This part carries 100 A from the line clamp to the fuse holder's cap at the top of an outdoor cutout. It must also catch and hold that cap.

Datum: the M10 arm bolt's axis at the arm's top face. The arm ends 16 mm outward. A hood lies on top of the part, with sides 37.4 mm apart and a 31 mm wide notch at the back. The line clamp presses the part on a vertical steel face 26.9 mm inward; its M10 bolt is 47 mm up and its jaw reaches from 31 to 63.

The shut cap has a dome of 16 mm radius, centred 101.3 outward and 36.8 below, its tip 21.1 below. It arrives from outside, up to 5 mm off line. Above it a coil spring, 21 mm inside, presses down with 110 N, and a guide rivet with a 3 mm tenon is staked in. The part must follow the cap 6 mm down.

Make 20,000 a year.

It must conduct, flex and keep its shape, so I use CuCr1Zr strip, 30 × 1.21 mm, silvered. It is stamped and bent soft, then aged. The bends have 10.5 mm inside radii.

The section is 36 mm², or 2.8 A/mm² at 100 A. Beside the 11 mm bolt holes it falls to 23 mm² and 4.3 A/mm², which I accept over so short a length. A thicker strip would follow the cap less willingly.

From the arm it slopes down to a flat 23 mm below the datum, 1.9 mm lower than the dome's tip. The arriving cap therefore has to lift it, and does so on a 22 degree ramp, 14 mm long. Then it snaps into a pressed socket, 16 mm wide at the rim and 3 mm deep, whose rim rests on the dome in a ring. The socket's back stands up inside the coil spring and keeps it in place. A 3.1 mm hole takes the rivet's tenon.

The model, in OpenSCAD:

```openscad
// Contact strip.

$fn = 96;
eps = 0.01;

ARM_Z = 269;
ARM_BOLT = 74;
BOLT_HOLE = 11;
PIVOT_AT = [-145.5, -310];
LEAN = 1.4;
TUBE_X = -43;
TOP_FERRULE_Z = 485;
TOP_FERRULE_L = 38;
RELIEF_L = 5;
CAP_Z = TOP_FERRULE_Z + TOP_FERRULE_L + RELIEF_L;
CAP_H = 29;
DOME_R = 16;
TIP_R = 3;
DOME_Z = CAP_H - sqrt(pow(DOME_R, 2) - pow(TIP_R, 2));
STRAP_T = 4.76;
STRAP_CORNER = 3;
CONTACT_W = 30;
COPPER_T = 1.21;
COPPER_R = 10.5;
UPRIGHT_X = 24.5;
UPRIGHT_TOP = 63;
UPPER_CLAMP_Z = 47;
SOCKET_D = 10;
SOCKET_H = 3;
RAMP_X = -116;  // the cap lifts the strip on this ramp
RAMP_L = 14;
RAMP_ANGLE = 22;
TENON_HOLE = 3.1;

// The point that lies a length from start, at an angle from +x.
function step(start, length, angle) = start + length * [cos(angle), sin(angle)];

TOP = [-ARM_BOLT, ARM_Z];
DOME = step(step(PIVOT_AT - TOP, TUBE_X, -LEAN), CAP_Z + DOME_Z, 90 - LEAN);
SOCKET_X = DOME.x;
SOCKET_Z = DOME.y + sqrt(pow(DOME_R, 2) - pow(SOCKET_D / 2 + SOCKET_H, 2));
COPPER_X = UPRIGHT_X + (STRAP_T + COPPER_T) / 2;
RAMP_FOOT = [RAMP_X, SOCKET_Z + COPPER_T / 2];
RAMP_END = step(RAMP_FOOT, RAMP_L, 180 - RAMP_ANGLE);

// Middle line in x and z, with the inner radius of each bend
CONTACT = [
    [COPPER_X, UPRIGHT_TOP],
    [COPPER_X, COPPER_T / 2, COPPER_R],
    [-22, COPPER_T / 2, COPPER_R],
    [-82, RAMP_FOOT.y, COPPER_R],
    [RAMP_FOOT.x, RAMP_FOOT.y, COPPER_R],
    [RAMP_END.x, RAMP_END.y, COPPER_R],
    [-139, -8]
];

function heading(a, b) = atan2(b.y - a.y, b.x - a.x);
function turn(a, b) = let (d = b - a) d > 180 ? d - 360 : d < -180 ? d + 360 : d;

// Points of a bend, at a distance to the left of the middle line.
function bend(point, before, after, radius, left) =
    let (
        angle = turn(before, after),
        way = sign(angle),
        centre = step(step([point.x, point.y], -radius * tan(abs(angle) / 2), before),
                      way * radius, before + 90),
        n = ceil(abs(angle) * $fn / 360)
    )
    [for (i = [0 : n]) step(centre, left - way * radius, before + angle * i / n + 90)];

// One side of a bent strip, at a distance to the left of the middle line.
function side(path, thickness, left) =
    let (last = len(path) - 1)
    [
        step([path[0].x, path[0].y], left, heading(path[0], path[1]) + 90),
        for (i = [1 : last - 1])
            each bend(path[i], heading(path[i - 1], path[i]), heading(path[i], path[i + 1]),
                      path[i][2] + thickness / 2, left),
        step([path[last].x, path[last].y], left, heading(path[last - 1], path[last]) + 90)
    ];

function reverse(list) = [for (i = [len(list) - 1 : -1 : 0]) list[i]];

// The edge view of a strip that is bent along a middle line.
module band(path, thickness) {
    polygon(concat(side(path, thickness, -thickness / 2),
                   reverse(side(path, thickness, thickness / 2))));
}

// Cutter that rounds both corners of a strip's end.
module end_corners(point, angle, thickness, width, corner) {
    translate([point.x, 0, point.y])
        rotate([0, -angle, 0])
            linear_extrude(2 * thickness, center = true)
                for (m = [0, 1])
                    mirror([0, m])
                        translate([-corner, width / 2 - corner])
                            difference() {
                                square(corner + eps);
                                circle(corner);
                            }
}

// A bent strip with rounded ends.
module strip(path, thickness, width, corner = STRAP_CORNER) {
    last = len(path) - 1;
    difference() {
        rotate([90, 0, 0])
            linear_extrude(width, center = true)
                band(path, thickness);
        end_corners(path[0], heading(path[1], path[0]), thickness, width, corner);
        end_corners(path[last], heading(path[last - 1], path[last]), thickness, width, corner);
    }
}

// The socket's cone, extended straight down by a foot.
module socket_cone(foot) {
    rotate_extrude()
        polygon([
            [0, -foot],
            [SOCKET_D / 2 + SOCKET_H, -foot],
            [SOCKET_D / 2 + SOCKET_H, 0],
            [SOCKET_D / 2, SOCKET_H],
            [0, SOCKET_H]
        ]);
}

difference() {
    union() {
        strip(CONTACT, COPPER_T, CONTACT_W);
        // the socket for the cap
        translate([SOCKET_X, 0, SOCKET_Z + COPPER_T])
            socket_cone(COPPER_T / 2);
    }
    translate([SOCKET_X, 0, SOCKET_Z]) {
        socket_cone(eps);
        cylinder(h = 4 * SOCKET_H, d = TENON_HOLE, center = true);
    }
    // bolt holes
    cylinder(h = 4 * COPPER_T, d = BOLT_HOLE, center = true);
    translate([COPPER_X, 0, UPPER_CLAMP_Z])
        rotate([0, 90, 0])
            cylinder(h = 4 * COPPER_T, d = BOLT_HOLE, center = true);
}
```
